The deck of a small off-road carrier overhangs the hull's vertical side wall by 120 mm, and this part holds up the overhang and stiffens the 440 mm high wall of 2.66 mm sheet below it, at four places per vehicle, or 400 a year. Taking the corner of wall and deck underside, which a fillet weld seals from outside, as datum, cargo or a person presses down with up to 785 N on a frame tube 110 mm out, while tyres of 298 mm radius turn beside the wall from 35 mm outward, with their axles 322 mm down and 307 mm to one side of the part. Mud, stones and hands reach it.

One flat plate can do both jobs: a bracket at the top and a narrow stiffening strip down the wall. I cut it from 4.76 mm S235 and weld it along wall and deck. A square inner corner would foul the weld between those two, a fillet of about 3 mm, and the plate couldn't lie against both. So I cut that corner off by 5 mm at 45°, which leaves 2 mm beyond the fillet along wall and deck; the part's own welds then close the gap.

The strip stands out only 14 mm, which leaves 21 mm to the plane of the tyre. It runs 430 mm down and ends in a 45° slope. From 90 mm below the deck the edge slants out to a reach of 100 mm, where 14 mm of height is left.

That tip is the weakest section of the bracket. With 785 N acting 10 mm beyond it, the moment is 7.9 N m and the stress 50 MPa. At the foot of the slant, 90 mm high, it is only about 12 MPa. The strip just below is the weakest place of all, as it leads the moment on down the wall. With the wall held at deck and floor, 785 N x 110 mm x 350/440 leaves 69 N m there. Strip and some 80 mm of wall together have a section modulus of about 355 mm³, so the stress is about 194 MPa. S235 yields at 235 MPa: it holds, but with a margin of only 1.2. The free edges get a 0.3 mm break by hand, because people reach under the deck; the welded edges stay square.

The model, in CadQuery:

```python
"""Side rib."""

import cadquery as cq

RIB = 4.76
EDGE_BREAK = 0.3  # on panels that are too large to tumble
HULL_TOP = 620
FLOOR_Z = 180
RIB_FOOT = 14
RIB_REACH = 100
RIB_KNEE = 90
RIB_CORNER = 5  # clears the fillet weld between wall and deck

depth = HULL_TOP - FLOOR_Z - 10
rib = (
    cq.Workplane("XY")
    .polyline([(0, 0), (0, -depth), (RIB_FOOT, RIB_FOOT - depth), (RIB_FOOT, -RIB_KNEE),
               (RIB_REACH, -RIB_FOOT), (RIB_REACH, 0)])
    .close()
    .extrude(RIB)
)
rib = rib.faces("|Z").edges("not (<X or >Y)").chamfer(EDGE_BREAK)
rib = rib.edges("|Z and <X and >Y").chamfer(RIB_CORNER)

result = rib
```
